Reels of 8 mm component tape hang on the side of a feeder's steel plate and turn as tape is drawn off. Something must carry the reel, let it turn freely and come off by hand when the reel is changed.

Measured from the plate's face:
- an M5 stud stands out 8 mm, at the reel's centre;
- the reel's hub has a 13 mm bore and fills the space from 0.2 to 14.5 mm;
- the next feeder's plate begins at 19.5 mm.

The full reel weighs well under 0.5 kg and turns slowly, in short steps. Dry indoor air; frequent handling. Each machine has 15 of these feeders, so 3,000 are needed a year.

At 3,000 a year, a round part with one thread suits a bar-fed lathe. It is turned from 6061-T6, which cuts fast and is ample for so light a reel, and anodised against wear from handling.

The journal is 12.8 mm in diameter, 0.2 mm under the reel's bore. It is 14.8 mm long, so the reel's hub has 0.5 mm of end play in all and cannot be clamped when the pin is tightened against the plate. A 30 mm head keeps the reel on and gives the fingers something to turn. It is only 2.5 mm thick, which brings the whole pin to 17.3 mm and leaves 2.2 mm to the next feeder. Unscrewing it takes 8 mm, so beside a neighbour the feeder is lifted off first.

The M5 thread is 9 mm deep, so the 8 mm stud does not bottom before the pin seats. Chamfers at the journal's start and the head's rim ease the reel on and spare the fingers.

The part in OpenSCAD (millimetres):

```openscad
// Narrow reel pin.

$fn = 96;
eps = 0.01;

PITCH = 0.8;  // M5
CORE = 4.2;
FEEDER_FACE = -8.5;
REEL_BORE = 13;
REEL_X = -6;
REEL_ROOM = [12, 29, 48];  // for sizes 1, 2, 3

size = 1;

cap = size == 1 ? 15 : 29;
length = REEL_X - FEEDER_FACE + REEL_ROOM[size - 1] + 0.3;
r = REEL_BORE / 2 - 0.1;

// A hole up from the bottom face.
module drill(d, depth) {
    translate([0, 0, -eps])
        cylinder(d = d, h = depth + eps);
}

// A blind tapped hole, drilled three pitches deeper than its thread.
module tap(d, depth) {
    drill(d, depth);
    drill(CORE, depth + 3 * PITCH);
}

difference() {
    rotate_extrude()
        polygon([
            [0, 0], [r - 0.5, 0], [r, 0.5], [r, length],
            [cap, length], [cap, length + 1.5],
            [cap - 1, length + 2.5], [0, length + 2.5]
        ]);
    tap(5, 9);
}
```
